- One of two plates that carry the fixed pivot of an over-centre lock, and stop its knee. The lock keeps a lifted stack on its hooks.
- Datum: pivot centre; figures inward and down.
- Pivot pin: 16 mm, level.
- Locked knee: 68.8 mm inward, 17.6 mm down. A link end of 17 mm radius, 10 mm thick, in this plate's own plane, must land on the plate from above.
- Carrier: a 50 mm square tube, 5 mm thick, its corners rounded to 10 mm outside. Its top is 32 mm down, its inward face 29 mm inward.
- Other links swing 0.5 mm outside the plate's outer face.
- Per plate: 5.8 kN outward at the pivot, 3.5 kN down at the knee.
- The pair's bores must line up, and the carriage cannot be machined after welding.
- 160 a year.

Pivot and stop share one plate, so the angle at which the knee locks depends on a laser cut and not on how two pieces are welded. It is 10 mm S355, the same thickness as the link that lands on it.

The eye has an 18 mm radius round a 16 mm bore. From it a nose runs inward, its upper edge 17 mm below the line from pivot to knee, and ends 10 mm past the knee. The landing force acts 36 mm from the tube's face. The nose is 49 mm deep there, which gives 31 MPa.

The foot sits on the tube's top and laps 42 mm down its inward face, so that the welds can run round a corner. A notch cut square would stand 4.1 mm off the tube's rounded corner, too far to weld. So the notch has an 8 mm radius there, which leaves a gap of 0.8 mm to weld across. The pivot force, 32 mm above the 30 mm of flat on the tube's top, gives 124 MPa even without the lap, about a third of the steel's yield. Each pair is welded to its tube and reamed in line while that is still loose.

The model, in build123d:

```python
"""Toggle lug. Carries the rocker's pivot at its origin, and has the nose that the knee lands on."""

import math
from build123d import *

PLATE_T = 10
CROSS_BAR = (50, 50, 5)
TOGGLE_PIN = 16
LINK = 71
LINK_R = 17
CRANK = 60
CRANK_ANGLE = -20
BAR_U, LOWER_BAR_V = 115, -102
PIVOT = (119, -45)
NOTCH_R = 8  # follows the tube's corner, which is rounded to 10, and stays clear of it


def crank_pin(angle):
    return CRANK * math.sin(math.radians(angle)), -CRANK * math.cos(math.radians(angle))


def knee_locked():
    """Where the two links meet when the knee has dropped past centre."""
    (u, v), (pu, pv) = crank_pin(CRANK_ANGLE), PIVOT
    span = math.dist((u, v), PIVOT)
    sag = math.sqrt(LINK**2 - span**2 / 4)
    return (u + pu) / 2 + sag * (pv - v) / span, (v + pv) / 2 - sag * (pu - u) / span


KNEE = knee_locked()


def lead_in(part, diameter, size=0.5):
    """Chamfers both mouths of the bores of that diameter that run along Z."""
    # Only full circles: the notch's corner has the bore's radius, and its edges stay square for the welds
    mouths = [e for e in part.edges().filter_by(GeomType.CIRCLE) if e.is_closed and abs(2 * e.radius - diameter) < 0.01]
    chamfer(mouths, size)


way = (Vector(KNEE) - Vector(PIVOT)).normalized()
under = Vector(-way.Y, way.X) * LINK_R
seat, back = LOWER_BAR_V + CROSS_BAR[1] / 2 - PIVOT[1], BAR_U - CROSS_BAR[0] / 2 - PIVOT[0]
root, tip, r = under + way * 20, under + way * (LINK + 10), LINK_R + 1
with BuildPart() as part:
    with BuildSketch() as flat:
        Polygon((r, 0), (-r, 0), root, tip, (tip.X, tip.Y - 16), (back, seat - 42), (back, seat), (r, seat), align=None)
        fillet(flat.vertices().filter_by(lambda p: math.dist((p.X, p.Y), (back, seat)) < 0.1), NOTCH_R)
        Circle(r)
        Circle(TOGGLE_PIN / 2, mode=Mode.SUBTRACT)
    extrude(amount=PLATE_T / 2, both=True)
    lead_in(part, TOGGLE_PIN)

result = part.part
```
